Airless tyres for a test rover are woven from spring wire, and the weave is the vehicle's only springing. This is the wire of one hand.

- Shape: the mesh's outside is a circle of 114.5 mm radius, carried round the wheel at 294 mm. Runs go from bead to bead, 130° either side of the crown, and advance 0.25° round the wheel per degree of section.
- 192 evenly spaced runs of this hand on each of four wheels.
- Wires of the other hand cross every 3.75° of section and are 1.41 mm thick at most.
- Beads: from 130° on the mesh runs straight, along the conical lip of the rim. There it is clamped in a 2.9 mm gap against a ring on its inner side, 20 mm wide and 3 thick, and must not pull out. The other hand's hooks lie directly behind the ring.
- Load: 452 N a wheel standing; a stop is met at 82 mm.
- Abrasive sand. Woven by hand.
- 768 runs a year, in however many pieces that takes.

I bend this from 1 mm square spring steel wire with a zinc finish. Round wire of 1 mm has only 0.59 of its bending stiffness. I estimate 9.4 N/mm for the square mesh, so the round one would give 5.5, and a standing wheel would already touch its stop. Across its edges the square is 1.41 mm, so two crossing wires make 2.83 and fit the clamp's 2.9.

Each run passes over five wires and under five. That takes 30 crimps, where a plain weave would need one at each of some 70 crossings, and the long floats are easier to thread by hand.

One wire makes three runs, to and fro, joined by loops. 768 runs in 256 pieces leave fewer loose ends than single runs would. More runs in one wire would let the bending errors add up. Loops and ends hook behind the bead ring on a 2.4 mm radius, set back far enough to lie behind the other hand's hooks.

The part in CadQuery (millimetres):

```python
"""Outer strands."""

import cadquery as cq
from math import cos, degrees, radians, sin, sqrt, tan

TYRE_MID_R, TYRE_HALF = 294, 114.5
STRANDS, WIRE = 192, 1
WIRE_OVER = WIRE * sqrt(2)  # across its edges: the section rolls along the helix, so crimps, hooks and clamps are sized for this
PASSES = 3
LAY = 0.25  # degrees round the wheel for each degree round the section: 42 degrees at the crown
CELL = 180 / STRANDS / LAY  # degrees round the section from one crossing to the next
MESH_T, CRIMP_L, FLOAT = 2.9, 2.4, 5
BEAD_ANGLE, HOOK_L, HOOK_R = 130, 7, 2.4  # its loops and ends hook behind the bead rings
BEAD_RING_W = 20


def carcass(angle, depth=0.0, slant=0.0):
    """(radius, z) at an angle from the crown, a depth under the mesh's outside, and a slant further along the tangent."""
    r, a = TYRE_HALF - depth, radians(angle)
    return TYRE_MID_R + r * cos(a) - slant * sin(a), r * sin(a) + slant * cos(a)


def turned(point, angle):
    """A point turned about the wheel's axis."""
    a = radians(angle)
    return cq.Vector(point.x * cos(a) - point.y * sin(a), point.x * sin(a) + point.y * cos(a), point.z)


def on_strand(angle, depth, hand):
    """Beyond the bead's angle a strand runs on along the cone of the rim's lip."""
    r, z = carcass(min(angle, BEAD_ANGLE), depth, TYRE_HALF * radians(max(angle - BEAD_ANGLE, 0)))
    return turned(cq.Vector(r, 0, hand * z), LAY * angle)


def float_corners(middle, hand):
    """A float follows the carcass from one crimp to the next: these two, and between them the point where its end tangents meet."""
    depth = (MESH_T - hand * (-1) ** (middle // FLOAT) * (MESH_T - WIRE_OVER)) / 2
    first, top, last = (on_strand((middle + way * (FLOAT // 2)) * CELL, depth, hand) for way in (-1, 0, 1))
    return [first, cq.Edge.makeThreePointArc(first, top, last).positionAt(0.5) * 2 - (first + last) * 0.5, last]


def strand_path(hand):
    """The middle line of one wire, in straights and bends. Hand 1 is the outer one at the crown, and its hooks lie behind the other's."""
    end = BEAD_ANGLE + degrees((BEAD_RING_W + WIRE_OVER + HOOK_R * (hand > 0)) / TYRE_HALF)
    side = [corner for middle in range(FLOAT, int(end / CELL), FLOAT) for corner in float_corners(middle, hand)]
    side += [on_strand(end, depth, hand) for depth in (MESH_T / 2, HOOK_L)]
    strand = [cq.Vector(corner.x, -corner.y, -corner.z) for corner in reversed(side)] + float_corners(0, hand) + side
    kinds, path = ["hook", *["crimp", "float", "crimp"] * ((len(strand) - 4) // 3), "hook"], []
    for k in range(PASSES):
        corners = [turned(corner, k * 360 / STRANDS) for corner in strand[::(-1) ** k]]
        here = corners[0]
        if path:  # the loop from the strand before
            path.append(cq.Edge.makeTangentArc(path[-1].positionAt(1), path[-1].tangentAt(1), here))
        for before, corner, after, kind in zip(corners, corners[1:], corners[2:], kinds):
            into, out = (corner - before).normalized(), (after - corner).normalized()
            reach = {"hook": HOOK_R * tan(into.getAngle(out) / 2), "crimp": CRIMP_L / 2, "float": (corner - before).Length - CRIMP_L / 2}[kind]
            if (corner - into * reach - here).Length > 0.001:
                path.append(cq.Edge.makeLine(here, corner - into * reach))
            here = corner + out * reach
            path.append(cq.Edge.makeTangentArc(corner - into * reach, into, here))
        path.append(cq.Edge.makeLine(here, corners[-1]))
    return path


hand = 1

path = strand_path(hand)
start = cq.Plane(
    origin=path[0].positionAt(0),
    xDir=path[1].arcCenter() - path[1].positionAt(0),
    normal=path[0].tangentAt(0),
)

result = (
    cq.Workplane(start)
    .rect(WIRE, WIRE)
    .sweep(cq.Wire.assembleEdges(path), transition="transformed", clean=False)
)
```
